A site robot carries its batteries and controls on a thin steel floor tray, which needs stiffening lengthwise.

- The piece stands on the tray, parallel to the vehicle's centre line and 190 mm from it.
- Each end meets a cross tube that stands on the same tray and is 50 mm high. The tubes' facing sides are 1,020 mm apart.
- Equipment cases stand on both sides, from 30 mm off the piece's own centre line.
- Load: 600 N spread along the length, and three times that when the vehicle drops off a kerb.
- All neighbours are mild steel and are painted together with this piece.
- Dusty, sometimes wet surroundings.
- 80 a year.

The piece is a beam of 1,020 mm between two cross tubes. I use S235 box tube, because it welds to its mild steel neighbours and needs nothing but two square saw cuts.

A 50 x 50 mm section ends level with the cross tubes, so the welds can run across the top of the joint and down both sides to the tray, and it leaves at least 5 mm to the cases on each side.

With a 2.5 mm wall the section modulus is about 7,000 mm³. The jolt load of 1,800 N gives 1,800 x 1.02 / 8 = 230 N m, or 33 MPa, far below the 235 MPa yield. The tube then sags by about 0.7 mm if its ends only rest.

It has no holes, so it can go in either way round.

The model, in CadQuery:

```python
"""Tray runner, drawn along x; its origin is the middle of the tube, 25 mm above the tray."""

import cadquery as cq

INNER_X = 535
TUBE, TUBE_T = 50, 2.5  # frame tubes

length, height, wall = 2 * INNER_X - TUBE, TUBE, TUBE_T

outer = (
    cq.Workplane("YZ")
    .rect(TUBE, height)
    .extrude(length / 2, both=True)
    .edges("|X")
    .fillet(2 * wall)
)
bore = (
    cq.Workplane("YZ")
    .rect(TUBE - 2 * wall, height - 2 * wall)
    .extrude(length / 2, both=True)
    .edges("|X")
    .fillet(wall)
)

result = outer.cut(bore)
```
